- Shuts the top of a belt guard and is the guard's only support.
- Datum: the cutter spindle's axis and the middle of the milling head; x to the right, y toward the column, z up. The motor is on the left.
- Guard: a 2 mm sheet band, 0.75 kg, top edge at z -116. Its straight front passes through (-40, -79) and (-254, -121).
- Housing: a flat face at y 52, from z -105 upward, with M8 threads 14 deep at x -180 and -224, z -82.
- The spindle's barrel, radius 55, stands on the datum axis. The motor's case, radius 93 round (-375, -33), can slide 18 mm toward the spindle.
- Someone may lean on the guard's front with 100 N.
- Vibration and wood dust.
- 60 a year.

A horizontal lid and an upright fixing face make an angle, so one laser-cut piece of S235 with one bend does both.

The lid's front edge follows the band's outer face from x -40 to -254, which gives a long seam for stitch welds. Its slanted right edge passes the barrel with 8 mm to spare. The left edge, at -254, stays 10 mm from the motor when that is slid fully in.

The upright flange is 98 mm wide and 50 high, with 9 mm holes for the two M8 bolts. Leaning on the front bends the sheet at this flange: 100 N x 167 mm over a section of 98 x 6 gives 28 MPa and about 0.4 mm of sag. At 3 mm thickness the sag would be eight times that, and the guard would rattle, so I use 6 mm. The bend has a 6 mm inner radius.

The model, in CadQuery:

```python
"""Belt cover left."""

import math
import cadquery as cq

CLEAR = {4: 4.5, 5: 5.5, 6: 6.6, 8: 9, 10: 11, 12: 13.5, 16: 17.5}  # ISO 273 clearance holes
PLATE = 6
BRACKET_Y = (52, 100)
MOTOR_X = 375
MOTOR_Y = -33
BAND_Z = (-194, -116)
BAND_MOTOR_R = 110
BAND_SPINDLE_R = 70
COVER_X, COVER_EDGE_Y, COVER_FLANGE_X, COVER_TOP, COVER_BOLTS = (80, 40, 254), 38, (156, 254), -66, [(180, -82), (224, -82)]


def polar(r, angle):
    return r * math.cos(math.radians(angle)), r * math.sin(math.radians(angle))


BELT_SPAN, BELT_WAY = math.hypot(MOTOR_X, MOTOR_Y), math.degrees(math.atan2(MOTOR_Y, MOTOR_X))
BAND_NORMAL = BELT_WAY - 90 - math.degrees(math.asin((BAND_MOTOR_R - BAND_SPINDLE_R) / BELT_SPAN))


def band_front(x):
    """y of the belt guard's straight front."""
    nx, ny = polar(1, BAND_NORMAL)
    return (BAND_SPINDLE_R - nx * x) / ny


COVER_PLAN = [(COVER_X[0], COVER_EDGE_Y), (COVER_X[1], band_front(COVER_X[1])), (COVER_X[2], band_front(COVER_X[2])), (COVER_X[2], COVER_EDGE_Y)]


def make_belt_cover():
    low, wall, edge, top = BAND_Z[1], BRACKET_Y[0], COVER_EDGE_Y, COVER_TOP
    bend = 2 * PLATE  # outer bend radius
    plate = cq.Workplane("XY", origin=(0, 0, low)).polyline(COVER_PLAN).close().extrude(PLATE)
    flange = (
        cq.Workplane("YZ", origin=(COVER_FLANGE_X[0], 0, 0))
        .moveTo(edge, low)
        .lineTo(wall - bend, low)
        .tangentArcPoint((wall, low + bend), relative=False)
        .lineTo(wall, top)
        .lineTo(wall - PLATE, top)
        .lineTo(wall - PLATE, low + bend)
        .tangentArcPoint((wall - bend, low + PLATE), relative=False)
        .lineTo(edge, low + PLATE)
        .close()
        .extrude(COVER_FLANGE_X[1] - COVER_FLANGE_X[0])
    )
    bolts = (
        cq.Workplane("XZ", origin=(0, wall, 0))
        .pushPoints(COVER_BOLTS)
        .circle(CLEAR[8] / 2)
        .extrude(PLATE)
    )
    return plate.union(flange).cut(bolts).mirror("YZ")


result = make_belt_cover()
```
